Base of an indoor serving robot; everything stands on it or hangs below it. Datum: base centre, x left, y rearward, mm.

- Castors, four 6.6 holes 48 apart: (±124, −179), (±150, 172)
- Wheel-arm brackets, M6: (±201, −152), (±201, −128); 5 mm pins (−14, −13) and (14, 13) from each bracket's middle
- Spring bolts, M8: (±201, 30)
- Wheels 125 × 32: (±200, −55), axle 47.5 below the underside, rising 9, or more in a hard knock; gearheads 60 square inboard, to x = ±121
- Pillars above, M6: (±70, −45), (±70, 65), (±215, 95)
- Skids below, M6: (±55, −197), (±55, −145)
- Scanner above, four M3 40 apart: (0, −187)
- Sensor feet, M5, flat over the scanner's screws: (±30, −195), (±30, −173); another at (±30, 58)
- Battery tray above, M5: (±104, 134)
- Screwdriver access: (±233, −45), (±194, 132)
- Leads: (0, 24), (0, −100), (−68, −217)
- Surrounding cover: 541 × 475 inside
- Worst load: 645 N upward at y = −230
- Damp floors; 300 a year

So many parts meet at one level that a flat plate does the job without a welded frame. I laser-cut it from 6 mm S235 and powder-coat it against damp. Six millimetres gives the M6 castor and bracket screws one diameter of thread, so they need no nuts.

The outline follows the cover with about 6 mm of air. Each wheel stands higher than the plate, so it gets a 122 × 110 mm window that ends 5 mm outside the tyre. Inboard it reaches past the gearhead, which a hard knock may lift into it.

The weakest line runs through the windows at y = −45, where holes leave about 246 mm of plate. There 645 N × 185 mm = 119 N m, and 119,000/1,480 mm³ = 80 N/mm², a third of yield.

The scanner's holes are countersunk from below, because the sensor feet lie flat over its screws. Holes of 12 mm pass the screwdriver, and two of 30 mm and one of 8 mm take the leads. Reamed, countersunk and tapped holes are drilled in a jig after cutting.

CAD program (build123d, mm):

```python
"""Chassis."""

import math
from build123d import *

LEFT, RIGHT = SIDES = (1, -1)
FRONT, BACK = -1, 1
DOWN = (0, 0, -1)
CLEAR = {3: 3.4, 4: 4.5, 5: 5.5, 6: 6.6, 8: 9}  # clearance holes, ISO 273 medium
PLINTH_Z = 30
PLINTH_WIDTH, PLINTH_DEPTH, PLINTH_TAPER = 564, 498, 5.5
PLINTH_FRONT_R = 850
PLINTH_SIDE_R = 1300
PLINTH_CORNER_R = 160
SENSOR_LEAD_HOLE = 8
CHASSIS = 6
CHASSIS_Z = 110
CHASSIS_INSET = 9
CHASSIS_TOP = CHASSIS_Z + CHASSIS
INNER_PILLARS = [(s * 70, y) for s in SIDES for y in (-45, 65)]
OUTER_PILLARS = [(s * 215, 95) for s in SIDES]
SKIRT_BOLTS = [(s * x, y) for s in SIDES for x, y in ((233, -45), (194, 132))]
CABLE_HOLE = 30
CHASSIS_CABLE_HOLES = ((0, 24), (0, -100))
NOSE_LEAD = (-68, -217)  # the front guide sensor's lead runs above the chassis, clear of the castors
CASTOR_HOLES = 48
CASTORS = [(s * x, y) for x, y in ((124, -179), (150, 172)) for s in SIDES]
SKID_X = 55
SKID_BOLT_Y = (-197, -145)
DOWEL_D = 5
BATTERY_TRAY_BOLT = (104, 134)
LIDAR_Y = -187
LIDAR_HOLES = 40
LIDAR_SINK = (4, 7)  # hole and countersink for ISO 10642 M3: the hangers lie over these screws
HANGER_FOOT = 28
HANGER_HOLES = 60
HANGERS = ((-213, 0), (76, 180), (-155, 180))  # y of the web and turn: two guide sensors, clear of the motors' fields, and the tag reader
TRACK = 400
WHEEL_WIDTH = 32
AXLE_Y = -55
WHEEL_X = (TRACK - WHEEL_WIDTH) / 2
WHEEL_WINDOW = (122, 110, 8)
MOTOR_X = 176
ARM_WIDTH = 50
LEVER = 85
PIVOT_X = MOTOR_X + ARM_WIDTH / 2
PIVOT_Y = AXLE_Y - LEVER
PIVOT_BOLTS = 24
FORK_DOWELS = [(e * 14, e * 13) for e in (FRONT, BACK)]
SPRING_X = PIVOT_X
SPRING_Y = AXLE_Y + LEVER


def grid(dx, dy, x=0, y=0):
    """The four corners of a hole pattern about (x, y)."""
    return [(x + i * dx / 2, y + j * dy / 2) for i in (1, -1) for j in (1, -1)]


def facing(point, way, x_dir=None):
    """The place of a part whose own +z points along way."""
    return Plane(origin=point, z_dir=way, x_dir=x_dir).location


def plinth_outline(z, inset=0):
    """The plinth's plan at a height: four long arcs and four corner arcs."""
    inset += (z - PLINTH_Z) * math.tan(math.radians(PLINTH_TAPER))
    with BuildSketch() as plan:
        Rectangle(2 * PLINTH_WIDTH, 2 * PLINTH_DEPTH)
        for s in SIDES:
            with Locations(Location((0, s * (PLINTH_FRONT_R - PLINTH_DEPTH / 2)), s * 90)):
                Circle(PLINTH_FRONT_R - inset, mode=Mode.INTERSECT)
            with Locations(Location((s * (PLINTH_SIDE_R - PLINTH_WIDTH / 2), 0), 90 - s * 90)):
                Circle(PLINTH_SIDE_R - inset, mode=Mode.INTERSECT)
        fillet(plan.vertices(), PLINTH_CORNER_R - inset)
    return plan.sketch


def hanger_place(y, turn):
    return Location((0, y, CHASSIS_Z), turn)


CASTOR_BOLTS = [p for x, y in CASTORS for p in grid(CASTOR_HOLES, CASTOR_HOLES, x, y)]
FORK_BOLTS = [(s * PIVOT_X, PIVOT_Y + e * PIVOT_BOLTS / 2) for s in SIDES for e in (FRONT, BACK)]
CHASSIS_DOWELS = [(s * PIVOT_X + x, PIVOT_Y + y) for s in SIDES for x, y in FORK_DOWELS]
SKID_BOLTS = [(s * SKID_X, y) for s in SIDES for y in SKID_BOLT_Y]
SPRING_BOLTS = [(s * SPRING_X, SPRING_Y) for s in SIDES]
HANGER_BOLT_Y = HANGER_FOOT - 10
HANGER_BOLTS = [tuple((hanger_place(*h) * Pos(s * HANGER_HOLES / 2, HANGER_BOLT_Y)).position)[:2] for h in HANGERS for s in SIDES]
TRAY_BOLTS = [(s * BATTERY_TRAY_BOLT[0], BATTERY_TRAY_BOLT[1]) for s in SIDES]
LIDAR_BOLTS = grid(LIDAR_HOLES, LIDAR_HOLES, y=LIDAR_Y)
CHASSIS_THREADS = {5: HANGER_BOLTS + TRAY_BOLTS, 6: CASTOR_BOLTS + FORK_BOLTS, 8: SPRING_BOLTS}


def holes(patterns):
    """The circles of hole patterns, given as diameter: places."""
    return [Pos(x, y) * Face(Wire.make_circle(d / 2)) for d, places in patterns.items() for x, y in places]


with BuildPart() as part:
    with BuildSketch():
        add(plinth_outline(CHASSIS_TOP, CHASSIS_INSET))
        with Locations([(s * (WHEEL_X + WHEEL_WIDTH + 5 - WHEEL_WINDOW[0] / 2), AXLE_Y) for s in SIDES]):
            RectangleRounded(*WHEEL_WINDOW, mode=Mode.SUBTRACT)  # for the wheel; gearhead and arm rise into it as the buffer gives
        add(holes(CHASSIS_THREADS), mode=Mode.SUBTRACT)
        add(holes({CLEAR[6]: INNER_PILLARS + OUTER_PILLARS + SKID_BOLTS, DOWEL_D: CHASSIS_DOWELS, CABLE_HOLE: CHASSIS_CABLE_HOLES}), mode=Mode.SUBTRACT)
        add(holes({SENSOR_LEAD_HOLE: [NOSE_LEAD]}), mode=Mode.SUBTRACT)
        add(holes({12: SKIRT_BOLTS}), mode=Mode.SUBTRACT)  # for the driver, on its way to the skirt's screws
    extrude(amount=CHASSIS)
    with Locations([facing((x, y, 0), DOWN) for x, y in LIDAR_BOLTS]):
        CounterSinkHole(LIDAR_SINK[0] / 2, LIDAR_SINK[1] / 2, CHASSIS, 90)

result = part.part
```
